Beside each wheel of a field carrier stands a steel column that houses the lift. It needs a cover on its outer side and flanks, against mud, stalks and snow.

Datum: column centreline, on its outer face, at the lower pair of screws.

- Four M6 threads in the column: x ±118 mm, heights 0 and 70 mm.
- The column is 424 mm wide and 150 mm deep, and ends 287 mm up. A window in it, 210 mm wide from 65 to 255 mm, must be covered.
- A head plate sits at 297 to 317 mm. It projects 8 mm past the outer face and is 528 mm wide further back.
- The tyre's flank runs 164 mm behind the face.
- With the deck at its lowest, the ground is 445 mm below datum.
- Outermost point at most 50 mm from the face.
- 400 a year.

This is a shell over a box, with no load beyond knocks, and 400 a year does not pay for a press tool. I fold it from one piece of 2 mm 5052-H32, cut by laser.

The lower apron lies flat on the column and takes the four screws. A step of two bends then brings the upper face out to 44 mm, clear of the projecting head plate, and across the column's window.

Two wings fold back by 80° and not 90°, so the shell widens towards the rear to 594 mm. That leaves some 7 mm beside the head plate. They stop 149 mm behind the column's outer face, about 15 mm short of the tyre. Below, each wing runs out in a point tucked in by 10°, which ends 215 mm under the lower screws and 230 mm above the ground at the lowest stance.

A short lip leans back along the top edge. Bends and step stiffen the thin sheet. The corners of the face are relieved by 3 mm so that the folds do not collide.

The part in build123d (millimetres):

```python
"""Shroud. y points outward and z up; the brief's datum lies at (0, 256, 595)."""

import math
from collections import namedtuple
from build123d import *

CLEAR = {3: 3.4, 4: 4.5, 5: 5.5, 6: 6.6, 8: 9, 10: 11, 12: 13.5, 16: 17.5, 18: 19}
UP = (0, 0, 1)
FORE = (1, 0, 0)
AFT = (-1, 0, 0)
Panel = namedtuple("Panel", "outline holes windows flanges", defaults=[(), (), ()])
Flange = namedtuple("Flange", "start end angle panel")
Sheet = namedtuple("Sheet", "panel thickness plane radius", defaults=[0])


def sin(angle):
    return math.sin(math.radians(angle))


def cos(angle):
    return math.cos(math.radians(angle))


def tan(angle):
    return math.tan(math.radians(angle))


def mirrored(half):
    """A whole outline from its half at +x."""
    return [*half, *[(-x, *rest) for x, *rest in reversed(half)]]


def oblong(x0, x1, y0, y1, radius=0):
    return [(x0, y0, radius), (x1, y0, radius), (x1, y1, radius), (x0, y1, radius)]


def outline(corners):
    """A face through corners (x, y) or (x, y, radius)."""
    face = Face(Wire.make_polygon([c[:2] for c in corners]))
    for x, y, radius in (c for c in corners if len(c) > 2 and c[2]):
        face = face.fillet_2d(radius, [face.vertices().sort_by_distance((x, y, 0))[0]])
    return face if face.normal_at().Z > 0 else -face


def blank(panel):
    """One face of a sheet, with its holes and windows."""
    with BuildSketch() as face:
        add(outline(panel.outline))
        for x, y, d in panel.holes:
            with Locations((x, y)):
                Circle(d / 2, mode=Mode.SUBTRACT)
        for window in panel.windows:
            add(outline(window), mode=Mode.SUBTRACT)
    return face.sketch


def edge_plane(flange):
    """The plane of a flange before it is bent, at the start of its bend."""
    start, end = Vector(flange.start), Vector(flange.end)
    return Plane((start + end) / 2, x_dir=start - end, z_dir=UP)


def leaves(panel, thickness, radius, at):
    """The flat faces and the bends of a folded sheet."""
    solids = [at * Solid.extrude(blank(panel).face(), (0, 0, thickness))]
    for flange in panel.flanges:
        root, half = at * edge_plane(flange).location, math.dist(flange.start, flange.end) / 2
        height = thickness + radius if flange.angle > 0 else -radius
        edge = Face(Wire.make_polygon([(-half, 0, 0), (half, 0, 0), (half, 0, thickness), (-half, 0, thickness)]))
        solids.append(root * Solid.revolve(edge, abs(flange.angle), Axis((0, 0, height), FORE if flange.angle > 0 else AFT)))
        solids += leaves(flange.panel, thickness, radius, root * Pos(0, 0, height) * Rot(flange.angle, 0, 0) * Pos(0, 0, -height))
    return solids


def lip(start, end, angle, length, holes=(), flanges=()):
    """A plain flange as long as its edge."""
    half = math.dist(start, end) / 2
    return Flange(start, end, angle, Panel(oblong(-half, half, 0, length), holes, (), flanges))


SKIN = 2  # thickness of the aluminium sheet
COLUMN_OUT = 256
COLUMN_IN = 106
SHROUD_SCREWS = [(x, COLUMN_OUT, z) for x in (-118, 118) for z in (595, 665)]
SHROUD_OUT, SHROUD_HALF, SHROUD_BROW, SHROUD_TOP, SHROUD_STEP, SHROUD_NOTCH, SHROUD_KNEE, SHROUD_TIP = 300, 263, 889, 910, 718, 572, 560, 380
SHROUD_FLARE, SHROUD_TUCK, SHROUD_SLOPE, NOTCH_HALF = 80, 10, 67, 210
SETBACK = 2 * SKIN * tan(SHROUD_FLARE / 2)
FACE_HALF, FACE_LOW, FACE_HIGH, RELIEF = SHROUD_HALF - SETBACK, SHROUD_STEP + 2 * SKIN, SHROUD_BROW - 2 * SKIN * tan(SHROUD_SLOPE / 2), 3
WING_DEEP, WING_STEP = (SHROUD_OUT - COLUMN_IN - 1) / sin(SHROUD_FLARE) - SETBACK, (SHROUD_OUT - COLUMN_OUT - SKIN) / sin(SHROUD_FLARE) - SETBACK


def shroud_wing(side):
    """A flank, which tucks in below the knee and runs out in a point."""
    low, high = FACE_LOW + RELIEF, FACE_HIGH - RELIEF
    corners = [(0, high), (0, low), (6, SHROUD_STEP), (WING_STEP, SHROUD_STEP), (WING_STEP, SHROUD_KNEE), (WING_DEEP, SHROUD_KNEE), (WING_DEEP, SHROUD_TOP), (48, SHROUD_TOP)]
    corners = [(side * ((low + high) / 2 - z), depth) for depth, z in corners]
    half, long = (WING_DEEP - WING_STEP) / 2, (SHROUD_KNEE - SHROUD_TIP) / cos(SHROUD_TUCK)
    point = Panel([(side * half, 0), (-side * half, 0), (-side * half, 15), (side * (half - 24), long), (side * half, long)])
    return Flange(*[(side * FACE_HALF, low), (side * FACE_HALF, high)][::side], SHROUD_FLARE, Panel(corners, (), (), [Flange(*corners[4:6][::side], SHROUD_TUCK, point)]))


def shroud_sheet():
    edge, top = FACE_HALF - RELIEF, SHROUD_STEP - SKIN
    apron = [(edge, top), (SHROUD_HALF + 4, top - 4), (SHROUD_HALF + 4, SHROUD_KNEE), (235, SHROUD_TIP), (NOTCH_HALF + 8, SHROUD_TIP), (NOTCH_HALF, SHROUD_NOTCH, 4)]
    apron = Panel(mirrored([(x, top - z, *r) for x, z, *r in apron]), [(x, top - z, CLEAR[6]) for x, _, z in SHROUD_SCREWS])
    step = SHROUD_OUT - COLUMN_OUT - 4 * SKIN
    face = mirrored([(edge, FACE_LOW), (FACE_HALF, FACE_LOW + RELIEF), (FACE_HALF, FACE_HIGH - RELIEF), (edge, FACE_HIGH)])
    flanges = [lip((edge, FACE_HIGH), (-edge, FACE_HIGH), SHROUD_SLOPE, 34), lip((-edge, FACE_LOW), (edge, FACE_LOW), 90, step, (), [Flange((edge, step), (-edge, step), -90, apron)]),
               shroud_wing(1), shroud_wing(-1)]
    return Sheet(Panel(face, (), (), flanges), SKIN, Plane.XZ.offset(-SHROUD_OUT), SKIN)


SHROUD = shroud_sheet()
sheet = SHROUD

with BuildPart() as part:
    add(leaves(sheet.panel, sheet.thickness, sheet.radius, sheet.plane.location))

result = part.part
```
